- Holds two 18650 cells, 18.4 across and 65 to 69 long, side by side and head to tail, on a robot car's deck. Pupils change them every lesson without tools.
- Datum: deck top, middle of the front wall, y rearward.
- Deck screws, M3, from inside: (±12, 20), (±12, 62).
- Contacts: 0.5 plates, 34.8 wide in front, two of 15 behind. Sprung stack with a 65 cell: 76.9. Springs press 5 to 15 N.
- Lid: closes at z 15. An 11 wide tab at z 18.6 to 19.95 enters the front wall; the tail, 2.1 thick there, has a 12.3 wide window from z 16.7 and needs a catch.
- Also inside: slide switch 12.7 x 6.35 x 6.6 with its knob reachable, protection board 36 x 2.2 x 6 (only 1 thick beyond 9.2 from its middle), a 1.2 wire to it from the front contact, the cells' centre tap, two 1.5 leads going out.
- Room: x -25 to 23, y -15 to 102.
- 10,000 a year.

So many seats in one part point to a mould, and ABS gives a snap that survives daily use. The box is 43 x 91 with 1.4 walls.

The cell bay is 76.9 long. Behind it a partition backs the rear contacts and leaves a small room for switch and protection board. The contacts slide down slots with 0.1 play, and four pegs are melted over their shoulders.

The screws are countersunk into pads. Their heads lie 0.5 mm under the pad's surface, where no cell can touch them, and two saddles carry the cells higher still.

The front wall rises past the seam and has a slot for the lid's tab. At the tail a tongue, about 12 wide at its foot and 1.24 thick, carries a barb with a 45 degree ramp. It bends 0.7 mm over 16 mm, a strain of 1.5 x 1.24 x 0.7 / 16² = 0.5%, which ABS repeats safely. The knob looks out through a notch in the rear wall, and the leads leave by a 3.6 hole.

CAD program (CadQuery, mm):

```python
"""Battery box, drawn with its four pegs heat-staked over the contacts' shoulders. For the mould, staked = False draws the pegs upright."""

from math import radians, tan
import cadquery as cq

DRAFT, SHUT_OFF = 0.6, 3.5  # the lean of moulded walls, and of edges where the mould's halves shut on each other
M3_HOLE = 3.2
BOX_W = 43
BOX_L = 91
BOX_H = 23
BOX_SEAM = 15
BOX_WALL, BOX_CORNER_R, BOX_SCREW_Z, BOX_PAD_Z = 1.4, 2, 2.1, 2.6
BOX_SCREWS = [(x, y) for x in (-12, 12) for y in (20, 62)]
CELL_D, CELL_L, CELL_X, CELL_Z = 18.4, 65, 9.9, 12.2  # 18650 cells
CONTACT_T = 0.5
CONTACT_W = 15
PIP_D = 4
PIP_H = 1.4
SLOT_PLAY, SLOT_LIP, STAKE_W, STAKE_T, STAKE_PEG = 0.1, 1.3, 1.9, 0.8, 0.9
SPRING_FITTED = 9.5
PARTITION_T = 1.2
BAY_START = 2.3
SADDLE_PITCH = 26
WIRE_WAY_W = 2.2
BAY_END = BAY_START + 2 * CONTACT_T + PIP_H + CELL_L + SPRING_FITTED
LID_TAB_W = 11
LID_SLOT_Z = (17, 20.1)
LID_PLAY = 0.15
LATCH_W, LATCH_Z, LATCH_BARB, TONGUE_T, TONGUE_GAP = 12, (16.7, 19.7), 0.7, 1.2, 1.6
BOX_DEPTH = BOX_SEAM - BOX_WALL
SWITCH_X, SWITCH_Z, SWITCH_FACE = -12.8, 9.5, BOX_L - BOX_WALL - 0.1
SWITCH_SIZE = (12.7, 6.35, 6.6)
SWITCH_TRAVEL = 2.3
KNOB = 2.8
SWITCH_LUG_PITCH = 4.7
LEAD_HOLE_AT = (16, 6.5)
LEAD_HOLE_D = 3.6


def row(count, pitch):
    return [(k - (count - 1) / 2) * pitch for k in range(count)]


def level(z):
    return cq.Workplane("XY", origin=(0, 0, z))


def box_room(start, end=BOX_L - BOX_WALL):
    """The hollow of the box, or a length of it, from the seam, with a round corner between walls and floor."""
    outline = cq.Sketch().rect(BOX_W - 2 * BOX_WALL, end - start).vertices().fillet(BOX_CORNER_R - 1)
    return (
        cq.Workplane("XY", origin=(0, (start + end) / 2, BOX_SEAM))
        .placeSketch(outline)
        .extrude(-BOX_DEPTH, taper=DRAFT)
        .faces("<Z")
        .edges()
        .fillet(BOX_WALL / 2)
    )


def cross_rib(y, height, sides=(-1, 1)):
    """A wall across the box, with a way for the centre tap's wire. On the given sides it is rounded into floor and walls."""
    half, reach = PARTITION_T / 2 - BOX_DEPTH * tan(radians(DRAFT)), 2 * BOX_WALL
    outline = (
        cq.Sketch()
        .push([(0, y + sum(sides) * reach / 2)])
        .rect(BOX_W - 2 * BOX_WALL + 0.4, len(sides) * reach)
        .push([(0, y)])
        .rect(WIRE_WAY_W, 3 * reach, mode="s")
    )
    rib = level(BOX_WALL).placeSketch(outline).extrude(height - BOX_WALL, taper=DRAFT)
    for side in sides:
        rib = rib.cut(box_room(*sorted((y + side * half, y + side * 3 * reach))))
    return rib


def box_tail(part):
    """Puts a part at the middle of the rear wall; its y points into the box."""
    return part.rotate((0, 0, 0), (0, 0, 1), 180).translate((0, BOX_L, 0))


def tongue_outline():
    """The tongue and the window behind it narrow toward the barb."""
    bottom, top = LATCH_W / 2, LATCH_W / 2 - LATCH_Z[1] * tan(radians(SHUT_OFF))
    return (
        cq.Workplane("XZ")
        .polyline([(-bottom, 0), (bottom, 0), (top, LATCH_Z[1]), (-top, LATCH_Z[1])])
        .close()
        .extrude(LATCH_W, both=True)
    )


def latch_window():
    """The cavity's steel comes up through the floor here, and forms the barb's ramp."""
    ramp_top = LATCH_Z[0] + LATCH_BARB
    return (
        cq.Workplane("YZ")
        .polyline([(BOX_WALL - 0.18, 0), (BOX_WALL + TONGUE_GAP + 0.18, 0), (BOX_WALL + TONGUE_GAP, ramp_top - TONGUE_GAP), (BOX_WALL, ramp_top)])
        .close()
        .extrude(LATCH_W / 2, both=True)
        .intersect(tongue_outline())
    )


def lid_slot(length=2 * BOX_WALL):
    """The slot in the front wall that the lid's tab hooks into."""
    return (
        cq.Workplane("XY")
        .box(LID_TAB_W + 2 * LID_PLAY, length, LID_SLOT_Z[1] - LID_SLOT_Z[0], centered=(True, False, False))
        .translate((0, BOX_WALL + 0.1 - length, LID_SLOT_Z[0]))
    )


def contact_edges(offset):
    """Where the contacts' side edges stand, so far out from the cells' axes: x and y, and the ways to the nearer side wall and to the cell."""
    return [(side * (CELL_X + offset), y, side, way) for side in (-1, 1) for y, way in ((BAY_START, 1), (BAY_END, -1))]


def knob_notch():
    bottom = (KNOB + SWITCH_TRAVEL + 1.2) / 2
    top = bottom + BOX_SEAM * tan(radians(SHUT_OFF))
    return (
        cq.Workplane("XZ", origin=(SWITCH_X, BOX_L - 1, SWITCH_Z - KNOB / 2 - 0.4))
        .polyline([(-bottom, 0), (bottom, 0), (top, BOX_SEAM), (-top, BOX_SEAM)])
        .close()
        .extrude(1.5, both=True)
    )


staked = True

inner_w, groove = BOX_W - 2 * BOX_WALL, CONTACT_T + SLOT_PLAY
plan = cq.Sketch().push([(0, BOX_L / 2)]).rect(BOX_W, BOX_L).reset().vertices().fillet(BOX_CORNER_R).reset()
front = plan.copy().rect(BOX_W, 2 * BOX_WALL, mode="i")
switch_back, switch_under = SWITCH_FACE - SWITCH_SIZE[1], SWITCH_Z - SWITCH_SIZE[2] / 2
outer_edges, inner_edges = contact_edges(CONTACT_W / 2), contact_edges(-CONTACT_W / 2)[1::2]

box = level(BOX_SEAM).placeSketch(plan).extrude(-BOX_SEAM, taper=DRAFT).cut(box_room(BOX_WALL))

# The front wall rises to the top of the lid
box = box.union(level(BOX_SEAM).placeSketch(front).extrude(BOX_H - BOX_SEAM, taper=DRAFT)).cut(lid_slot())

# Ribs and a partition back the contacts, whose edges slide down slots; the centre tap's wire has a way through
slots = [*outer_edges, *[(x, y, -side, way) for x, y, side, way in inner_edges]]
ribs = (
    cq.Sketch()
    .push([(x + dx, BAY_START - PARTITION_T / 2) for x in row(2, 2 * CELL_X) for dx in row(2, PIP_D + 4)])
    .rect(1.2, PARTITION_T)
    .push([(0, BAY_END + PARTITION_T / 2)])
    .rect(inner_w + 0.4, PARTITION_T)
    .push([(0, BAY_END + PARTITION_T / 2)])
    .rect(WIRE_WAY_W, PARTITION_T, mode="s")
    .push([(x, y + way * (groove + 1 - PARTITION_T) / 2) for x, y, side, way in slots])
    .rect(2 * SLOT_LIP, PARTITION_T + groove + 1)
    .push([(x + side * (SLOT_PLAY - SLOT_LIP) / 2, y + way * groove / 2) for x, y, side, way in slots])
    .rect(SLOT_LIP + SLOT_PLAY, groove, mode="s")
    .clean()
)
box = box.union(level(BOX_WALL).placeSketch(ribs).extrude(BOX_SEAM - BOX_WALL, taper=DRAFT))
box = box.union(cross_rib(BAY_END + PARTITION_T / 2, BOX_SEAM, sides=[1]))
head = 2 * SLOT_LIP - 0.15
length, height = (head, STAKE_T) if staked else (STAKE_PEG, STAKE_T * head / STAKE_PEG)
box = box.union(
    level(BOX_SEAM)
    .pushPoints([(x + side * (head - 0.15 - length) / 2, y + way * groove / 2) for x, y, side, way in outer_edges])
    .box(length, STAKE_W, height, centered=(True, True, False))
)

# Two saddles under the cells
cells = (
    cq.Workplane("XZ", origin=(0, 0, CELL_Z))
    .pushPoints([(x, 0) for x in row(2, 2 * CELL_X)])
    .circle(CELL_D / 2 + 0.05)
    .extrude(-BOX_L)
)
for y in row(2, SADDLE_PITCH):
    box = box.union(cross_rib((BAY_START + BAY_END) / 2 + y, CELL_Z - 2).cut(cells))

# Two ribs carry the switch and back it up; its knob looks out through a notch
box = box.union(
    level(BOX_WALL)
    .pushPoints([(SWITCH_X + x, switch_back - 1.5 + (SWITCH_SIZE[1] + 2) / 2) for x in row(2, SWITCH_LUG_PITCH)])
    .rect(1.3, SWITCH_SIZE[1] + 2)
    .extrude(switch_under + 3 - BOX_WALL, taper=DRAFT)
)
box = box.cut(
    cq.Workplane("XY")
    .box(SWITCH_SIZE[0], SWITCH_SIZE[1] + 0.03, BOX_H, centered=(True, False, False))
    .translate((SWITCH_X, switch_back, switch_under))
)
box = box.cut(knob_notch())
box = box.cut(
    cq.Workplane("XZ", origin=(LEAD_HOLE_AT[0], BOX_L, LEAD_HOLE_AT[1])).circle(LEAD_HOLE_D / 2).extrude(2, both=True)
)

# Pads for the countersunk screws; the heads lie sunk, where no cell can touch them
for x, y in BOX_SCREWS:
    pad = cq.Solid.makeCone(5.6, 5, BOX_PAD_Z - BOX_WALL, cq.Vector(x, y, BOX_WALL))
    box = box.union(cq.Workplane(obj=pad))
box = (
    box.copyWorkplane(level(BOX_PAD_Z))
    .pushPoints(BOX_SCREWS)
    .cskHole(M3_HOLE, 2 * (3.4 + BOX_PAD_Z - BOX_SCREW_Z), 90)
)

# A sprung tongue holds the lid's tail. Its barb has a 45 degree ramp underneath, and lets go at a thumb's 5 to 12 N
face, tip, ramp_top = BOX_WALL + TONGUE_GAP, BOX_WALL, LATCH_Z[0] + LATCH_BARB
tongue = (
    cq.Workplane("YZ")
    .polyline([(face, BOX_WALL), (face + TONGUE_T + 0.2, BOX_WALL), (face + TONGUE_T, LATCH_Z[1]), (tip + 1.1, LATCH_Z[1]), (tip, ramp_top + 0.4),
               (tip, ramp_top), (face, ramp_top - TONGUE_GAP)])
    .close()
    .extrude(LATCH_W / 2, both=True)
    .intersect(tongue_outline())
)
box = box.union(box_tail(tongue)).cut(box_tail(latch_window()))

result = box
```
